Two soft fingers and the vacuum chamber that closes them, for picking food. Heights are from the clamp ledge under the chamber's rim.

- Goods: 10 to 45 mm wide, 25 mm high, 3 mm off centre, 150 g lifted at 1 g; friction 0.5, so 2.9 N at each finger.
- Air: 0.6 bar vacuum closes, venting opens, 0.3 bar pulse releases.
- Clamp plate: ledge 34 mm across at 0, spigot 28.8 mm across and 3.4 mm high. Two keys in the closing plane, 3 mm wide, 1.2 mm high, reach 16 mm radius.
- Lid: sealing face at 3.9 mm, inside a 33 mm step whose edge is at 2.9 mm. Its lip, 41 mm across at 1.1 mm, must stay shut.
- Room: 90 mm in the closing direction, 55 mm across, 74 mm below the ledge.
- Food contact; torn pieces found by metal detector.
- Wet, 0 to 60 °C.
- 3,000 a year, replaceable without glue.

One moulding of metal-detectable food silicone, 70 Shore A, serves as piston, hinge and spring. Vacuum on the 42.2 mm floor pulls with 84 N and tilts both fingers inward.

The floor is 1.8 mm thick at its centre, so it turns over; the band round it is over 3 mm, so it stays round. A 3 mm web ties the fingers to the floor, arched to clear the goods. The tips stand 53.6 mm apart, 4.3 mm clear on each side of the widest piece.

It is compression moulded round a core, and the 28 mm mouth stretches by half to come off. A pocket in each finger keeps the rubber under about 9 mm thick, which shortens the cure.

The rim is 4.7 mm high in a 3.9 mm gap, so it is its own gasket. The shoulder stands about 0.35 mm into the lid's lip.

On 10 mm goods I expect only 2.3 N at each finger, so those need a gentler lift. That force is still to be tested.

The model, in build123d:

```python
"""Body. Z runs up from the fingertips, and X is the closing direction; the clamp ledge, from which the brief measures, lies at Z = 62.4."""

import functools
import math
from build123d import *

TIP_GAP = 53.6
EDGE = 0.5
DOME_Z, DOME_EDGE = 43, (20.8, 49.7)
BAND_LOW, BAND_HIGH, BAND_ROUND = (24, 54.3), (22.9, 61.1), 2
SEAT, LIP_PRESS = (20.5, 63.5), 0.5  # before its corner is rounded, the shoulder stands so much higher than the lid's lip, which stays shut on it
MOUTH_D, RIM_UNDER, RIM_H = 28, 62, 4.7
BEAD_W, BEAD_H, BEAD_ROUND = 2, 1.9, 0.9
BEAD_R, BEAD_TOP = MOUTH_D / 2 + BEAD_W, RIM_UNDER + RIM_H
BEAD_FOOT = BEAD_TOP - BEAD_H
FLOOR_T, BAND_FOOT_T, BAND_TOP_T, FLOOR_CORNER_Z = 1.8, 2.8, 3.7, 52
FLOOR_ROUND, ROOF_ROUND = 1, 1.6
ROOT, ROOT_SLOPE, KNUCKLE_R, ELBOW = (21.8, 50.5), 30, 30.8, (36.5, 24)
FLANK_AT, FLANK_SPREAD, FLANK_LEAN = (34, 7.5, 20.5), 22, 11.5
BEVEL_AT, BEVEL_TURN, BEVEL_LEAN, BEVEL_ROUND = (36.4, 3.4, 24), 33, 12, 0.8
INNER_TOP, THROAT_X, THROAT_TOP, THROAT_FLOOR = (11.7, 49.8), 28.85, 23.8, 18.2
THROAT_ROUNDS, THROAT_FALL = (6, 1.4), 6
INNER_LEAN = math.degrees(math.atan2(THROAT_X - INNER_TOP[0], INNER_TOP[1] - THROAT_TOP))
WING_T, WING_AT, WING_SPREAD, WING_LEAN = 2.9, (26.3, 9.2, 44.2), 12, 38.5
WING_ROUND, WING_BLEND, ROOT_BLEND = 1, 2, 0.6
WEB_T, WEB_Z, WEB_FLAT, WEB_SLOPE, WEB_ROUND, WEB_BLEND = 3, 41, 9.9, 42, 10, 0.8
POCKET_WALL, FLANK_WALL, POCKET_T, POCKET_END, POCKET_ROUND = 2, 2.3, 4.7, (31.5, 28), 1
PAD_CORNER, PAD_SPREAD, PAD_LEAN = (33.8, 11.6, 18.1), 20, 6
PAD_SHOULDER, PAD_ROOT_ROUND, PAD_EDGE = 35, 2, 0.3
LIP_Z, LIP_SLOPE, LIP_ROUND = 13.8, 27, 9
TIP_X, TIP_BEVEL, TIP_ROUND, NOSE_ROUND = 29.4, 47, 0.8, 1.3
GROOVE_AT, GROOVE_R, HEEL_ROUND = (33.9, 5), 3, 1.3
RIBS, RIB_PITCH, RIB_Z = 7, 2, 1.1
RIB_T, RIB_H, RIB_L, RIB_ROUND = 1, 1, 18.6, 0.4
PLAY = 0.2
KEY_W = 3
KEY_H = 1.2
KEY_R = 16
KEY_TAPER = 15
SPIGOT_D = 28.8
RETAINER_WALL = 1.6


def tan(angle):
    return math.tan(math.radians(angle))


def cos(angle):
    return math.cos(math.radians(angle))


def top_z(r):
    """Height of the finger's top at radius r."""
    return ROOT[1] - (r - ROOT[0]) * tan(ROOT_SLOPE)


def inner_x(z, depth=0):
    """The finger's inner face at height z, or the plane that lies so deep behind it."""
    return INNER_TOP[0] + (INNER_TOP[1] - z) * tan(INNER_LEAN) + depth / cos(INNER_LEAN)


def face_x(z):
    """The pad's face, under its ribs, at height z."""
    return TIP_GAP / 2 + RIB_H + (z - RIB_Z) * tan(PAD_LEAN)


def pair(at, normal):
    """A facet's plane and its mirror image on the finger's other side."""
    return [Plane(origin=(at[0], side * at[1], at[2]), z_dir=(normal[0], side * normal[1], normal[2])) for side in (1, -1)]


def lying_in(edges, planes):
    return [e for e in edges if any(all(abs(p.to_local_coords(e @ t).Z) < 0.001 for t in (0, 0.5, 1)) for p in planes)]


def round_corners(sketch, *corners):
    for at, radius in corners:
        fillet(sketch.vertices().sort_by_distance(at)[0], radius)


FLANKS = pair(FLANK_AT, (-tan(FLANK_SPREAD), 1, -tan(FLANK_LEAN)))
BEVELS = pair(BEVEL_AT, (1, tan(BEVEL_TURN), tan(BEVEL_LEAN)))
WING_SIDES = pair(WING_AT, (tan(WING_SPREAD), 1, -tan(WING_LEAN)))
PAD_SIDES = pair(PAD_CORNER, (-tan(PAD_SPREAD), 1, 0))
PAD_SHOULDERS = pair(PAD_CORNER, (-tan(PAD_SPREAD), 1, 1 / (cos(PAD_SPREAD) * tan(PAD_SHOULDER))))
ACROSS = Plane(origin=(0, 0, 0), x_dir=(0, -1, 0), z_dir=(-1, 0, 0))
OUTWARD = (Align.MIN, Align.CENTER, Align.MIN)
BEFORE_PAD, BEHIND_PAD, WIDE = THROAT_X - 4, ELBOW[0] + 6, 50
BEFORE_ROOT, IN_FLOOR, OVER_ROOT = 8, 47.5, 58


def wings():
    """The finger's top runs on to both sides as a conical plate, which dies into the dome at one end and into the flank at the other."""
    under = [(r, top_z(r) - WING_T / cos(ROOT_SLOPE)) for r in (BEFORE_ROOT - 1, WIDE)]
    with BuildPart() as plate:
        with BuildSketch(ACROSS):
            Polygon((0, under[0][1]), *under, (WIDE, OVER_ROOT), (0, OVER_ROOT), align=None)
        revolve(axis=Axis.Z, revolution_arc=180)
        for plane in WING_SIDES:
            split(bisect_by=plane, keep=Keep.BOTTOM)
        with Locations((BEFORE_ROOT, 0, WEB_Z + 1)):
            Box(BEHIND_PAD - BEFORE_ROOT, WIDE, OVER_ROOT - WEB_Z, align=OUTWARD, mode=Mode.INTERSECT)
        fillet(lying_in(plate.faces().filter_by(GeomType.CONE).edges(), WING_SIDES), WING_ROUND)
    return plate.part


def finger_facets():
    """Flanks with their wings, bevels, the pad's shoulders, and the inner face with its throat."""
    with BuildPart() as shoulders:
        with Locations((BEFORE_PAD - 1, 0, -2)):
            Box(BEHIND_PAD - BEFORE_PAD + 2, 3 * PAD_CORNER[1], ELBOW[1] + 6, align=OUTWARD)
        for plane in PAD_SHOULDERS:
            split(bisect_by=plane, keep=Keep.BOTTOM)
    with BuildPart() as facets:
        with Locations((BEFORE_ROOT, 0, LIP_Z)):
            Box(BEHIND_PAD - BEFORE_ROOT, WIDE, OVER_ROOT - LIP_Z, align=OUTWARD)
        for plane in FLANKS:
            split(bisect_by=plane, keep=Keep.BOTTOM)
        add(wings())
        fillet(lying_in(lying_in(facets.edges(), FLANKS), WING_SIDES), WING_BLEND)
        for plane in BEVELS:
            split(bisect_by=plane, keep=Keep.BOTTOM)
        fillet(lying_in(lying_in(facets.edges(), FLANKS), BEVELS), BEVEL_ROUND)
        add(shoulders.part)
        on_shoulders = lying_in(facets.edges(), PAD_SHOULDERS)
        fillet([e for e in on_shoulders if BEFORE_PAD < e.center().X < BEHIND_PAD and 1 < abs(e.center().Y) < FLANK_AT[1] + 1], PAD_ROOT_ROUND)
        throat = [(THROAT_X, THROAT_TOP), (THROAT_X, THROAT_FLOOR)]
        lip = (BEFORE_PAD, THROAT_FLOOR - (THROAT_X - BEFORE_PAD) * tan(THROAT_FALL))
        with BuildSketch(Plane.XZ) as side:
            Polygon((0, IN_FLOOR), (inner_x(IN_FLOOR), IN_FLOOR), *throat, lip,
                    (BEFORE_PAD, -1), (BEHIND_PAD, -1), (BEHIND_PAD, BEAD_TOP), (0, BEAD_TOP), align=None)
            round_corners(side, *zip(throat, THROAT_ROUNDS))
        extrude(amount=WIDE / 2, both=True, mode=Mode.INTERSECT)
        inner = [f for f in facets.faces() if abs(f.normal_at().Y) < 0.001 and f.center().X < THROAT_X + 0.1 and lip[1] < f.center().Z < WEB_Z]
        fillet([e for f in inner for e in f.edges() if (e @ 0).Y * (e @ 1).Y > 0], EDGE)
    return facets.part


@functools.cache
def finger_back():
    """The cones of top, back and pad, the flats that square the pad's corners, the groove and the bevelled tip."""
    foot = (ELBOW[0] - (ELBOW[1] + 2) * tan(PAD_LEAN), -2)
    knuckle, crown = [(r, top_z(r)) for r in (KNUCKLE_R, INNER_TOP[0])]
    below, nose = [(TIP_X + z / tan(TIP_BEVEL), z) for z in (foot[1] - 1, GROOVE_AT[1] - 1)]
    with BuildPart() as back:
        with BuildSketch(ACROSS):
            Polygon((0, foot[1]), foot, ELBOW, knuckle, crown, (0, crown[1]), align=None)
        revolve(axis=Axis.Z, revolution_arc=180)
        with Locations((BEFORE_PAD, 0, 0)):
            Box(PAD_CORNER[0] - BEFORE_PAD, 2 * PAD_CORNER[1] + 2, PAD_CORNER[2], align=OUTWARD)
        with BuildSketch(Plane.XZ) as hollow:
            Polygon(below, (BEHIND_PAD, below[1]), (BEHIND_PAD, nose[1]), nose, align=None)
            with Locations((GROOVE_AT[0] + GROOVE_R, GROOVE_AT[1])):
                SlotCenterToCenter(2 * GROOVE_R, 2 * GROOVE_R)
            round_corners(hollow, (nose, NOSE_ROUND))
        extrude(amount=WIDE, both=True, mode=Mode.SUBTRACT)
    return back.part


def round_pad():
    """All that lies before the pad's face and lip, beside it and under its tip."""
    top = PAD_CORNER[2] + 2
    lip, tip = (face_x(LIP_Z), LIP_Z), (face_x(0), 0)
    with BuildPart() as pad:
        with BuildSketch(Plane.XZ) as side:
            Polygon((lip[0] - (top + 1 - LIP_Z) * tan(LIP_SLOPE), top + 1), lip, tip, (BEHIND_PAD, 0), (BEHIND_PAD, top + 1), align=None)
            round_corners(side, (lip, LIP_ROUND), (tip, TIP_ROUND))
        extrude(amount=WIDE / 2, both=True)
        for plane in PAD_SIDES:
            split(bisect_by=plane, keep=Keep.BOTTOM)
        fillet([e for e in lying_in(pad.edges(), PAD_SIDES) if e.center().Z < top and e.center().X < ELBOW[0]], EDGE)
    with BuildPart() as room:
        with Locations((BEFORE_PAD - 2, 0, -3)):
            Box(BEHIND_PAD - BEFORE_PAD + 1, WIDE, top + 3, align=OUTWARD)
        add(pad.part, mode=Mode.SUBTRACT)
    return room.part


def pad_ribs():
    """Seven ribs across the pad and a lower one along it."""
    face = Plane(origin=(face_x(RIB_Z), 0, RIB_Z), x_dir=(0, -1, 0), z_dir=(-1, 0, tan(PAD_LEAN)))
    with BuildPart() as ribs:
        with BuildSketch(face):
            with Locations(*[(0, k * RIB_PITCH) for k in range(RIBS)]):
                SlotOverall(RIB_L, RIB_T)
        extrude(amount=RIB_H, both=True)
        fillet(lying_in(ribs.edges(), [face.offset(RIB_H)]), RIB_ROUND)
        with BuildSketch(face):
            Rectangle(RIB_T, (RIBS - 1) * RIB_PITCH, align=(Align.CENTER, Align.MIN))
        extrude(amount=RIB_H - 0.1, both=True)
    return ribs.part


def finger():
    """The finger on the +X side, still solid."""
    heel_z = GROOVE_AT[1] + GROOVE_R
    with BuildPart() as one:
        add(finger_facets())
        add(finger_back(), mode=Mode.INTERSECT)
        add(round_pad(), mode=Mode.SUBTRACT)
        heel = one.edges().filter_by_position(Axis.Z, heel_z - 0.1, heel_z + 0.1)
        fillet([e for e in heel if e.center().X > GROOVE_AT[0] + 0.1 or abs(e.center().Y) > PAD_CORNER[1] / 2], HEEL_ROUND)
        # Soft edges along wings and knuckle and down the back, and round the pad's back, shoulders and lip
        top = one.faces().filter_by(GeomType.CONE).sort_by(Axis.Z)[-1]
        knuckle = [e for e in top.edges() if e.center().X > ROOT[0] - WING_T]
        back = [e for e in lying_in(one.edges(), BEVELS) if abs(e.center().Y) < FLANK_AT[1] - 2 and ELBOW[1] + 5 < e.center().Z < WEB_Z]
        fillet(knuckle + back, EDGE)
        pad = [e for e in lying_in(one.edges(), PAD_SIDES + PAD_SHOULDERS) if e.center().X > PAD_CORNER[0] - 0.1 and abs(e.center().Y) > FLANK_AT[1] + 2]
        lip = one.edges().filter_by(Axis.Y).sort_by_distance((BEFORE_PAD, 0, THROAT_FLOOR))[0]
        fillet([*pad, lip], PAD_EDGE)
        add(pad_ribs())
    return one.part


def web():
    """One thin arch from finger to finger under the dome: it ties them to the middle of the floor."""
    foot = (THROAT_X + 1, WEB_Z - (THROAT_X + 1 - WEB_FLAT) * tan(WEB_SLOPE))
    half = [(WEB_FLAT, WEB_Z), foot, (WING_AT[0], WING_AT[2])]
    with BuildPart() as arch:
        with BuildSketch(Plane.XZ) as side:
            Polygon(*half, (0, ROOT[1]), *[(-x, z) for x, z in half[::-1]], align=None)
            round_corners(side, ((WEB_FLAT, WEB_Z), WEB_ROUND), ((-WEB_FLAT, WEB_Z), WEB_ROUND))
        extrude(amount=WEB_T / 2, both=True)
        fillet([e for e in arch.edges() if abs(e.center().Y) > WEB_T / 4 and e.center().Z < WEB_Z + 0.1 and abs(e.center().X) < BEFORE_PAD], EDGE)
    return arch.part


@functools.cache
def body_outside():
    """Dome, band, shoulder and bead with both fingers and the web, still solid."""
    shoulder, foot, crown = (SEAT[0], SEAT[1] + LIP_PRESS), (BEAD_R, BEAD_FOOT), (BEAD_R, BEAD_TOP)
    with BuildPart() as outside:
        with BuildSketch(ACROSS) as section:
            with BuildLine():
                dome = TangentArc((0, DOME_Z), DOME_EDGE, tangent=(1, 0))
                TangentArc(DOME_EDGE, BAND_LOW, tangent=dome % 1)
                Polyline(BAND_LOW, BAND_HIGH, shoulder, foot, crown, (0, BEAD_TOP), (0, DOME_Z))
            make_face()
            round_corners(section, (BAND_LOW, BAND_ROUND), (BAND_HIGH, BAND_ROUND), (shoulder, BAND_ROUND), (foot, EDGE), (crown, BEAD_ROUND))
        revolve(axis=Axis.Z)
        right = finger()
        add([right, right.mirror(Plane.YZ)])
        fillet(outside.edges(Select.NEW), ROOT_BLEND)
        add(web())
        cheeks = lying_in(outside.edges(), pair((0, WEB_T / 2, 0), (0, 1, 0)))
        fillet([e for e in cheeks if e.bounding_box().max.Z > DOME_Z], WEB_BLEND)
    return outside.part


def keys(z, play):
    """Two tapered keys that stand on height z in the fingers' plane; with play, the notches for them."""
    inner = (SPIGOT_D - RETAINER_WALL) / 2
    with BuildPart() as both:
        with BuildSketch(Plane.YZ.offset(inner)):
            with Locations((0, z)):
                Trapezoid(KEY_W + play, KEY_H, 90 - KEY_TAPER, align=(Align.CENTER, Align.MIN))
        extrude(amount=KEY_R + play - inner)
        mirror(about=Plane.YZ)
    return both.part


@functools.cache
def chamber():
    """The room inside the body, with the mouth and the notches under its rim; the mould's core has this shape."""
    mouth, bottom = MOUTH_D / 2, (0, DOME_Z + FLOOR_T)
    corner, eave, rim = (BAND_LOW[0] - BAND_FOOT_T, FLOOR_CORNER_Z), (BAND_HIGH[0] - BAND_TOP_T, RIM_UNDER), (mouth, RIM_UNDER)
    with BuildPart() as room:
        with BuildSketch(Plane.XZ) as section:
            with BuildLine():
                TangentArc(bottom, corner, tangent=(1, 0))
                Polyline(corner, eave, rim, (mouth, BEAD_TOP), (0, BEAD_TOP), bottom)
            make_face()
            round_corners(section, (corner, FLOOR_ROUND), (eave, ROOF_ROUND), (rim, EDGE))
        revolve(axis=Axis.Z)
        add(keys(RIM_UNDER, PLAY))
    return room.part


@functools.cache
def pocket():
    """The room inside the finger on the +X side, parallel to its inner face and flanks; it opens into the chamber's floor."""
    top, (end_x, end_z) = FLOOR_CORNER_Z + POCKET_ROUND, POCKET_END
    front, back = POCKET_WALL, POCKET_WALL + POCKET_T
    heel = (end_x, end_z + (inner_x(end_z, back) - end_x) / tan(INNER_LEAN))
    with BuildPart() as room:
        with BuildSketch(Plane.XZ):
            Polygon((inner_x(top, front), top), (inner_x(end_z, front), end_z), POCKET_END, heel, (inner_x(top, back), top), align=None)
        extrude(amount=WIDE / 2, both=True)
        for plane in FLANKS:
            split(bisect_by=plane.offset(-FLANK_WALL), keep=Keep.BOTTOM)
        fillet([e for e in room.edges() if e.center().Z < top - 0.1], POCKET_ROUND)
    return room.part


with BuildPart() as body:
    add(body_outside())
    add(chamber(), mode=Mode.SUBTRACT)
    add([pocket(), pocket().mirror(Plane.YZ)], mode=Mode.SUBTRACT)
    fillet(body.edges().group_by(Axis.Z)[-1].sort_by(SortBy.LENGTH)[0], BEAD_ROUND)

result = body.part
```
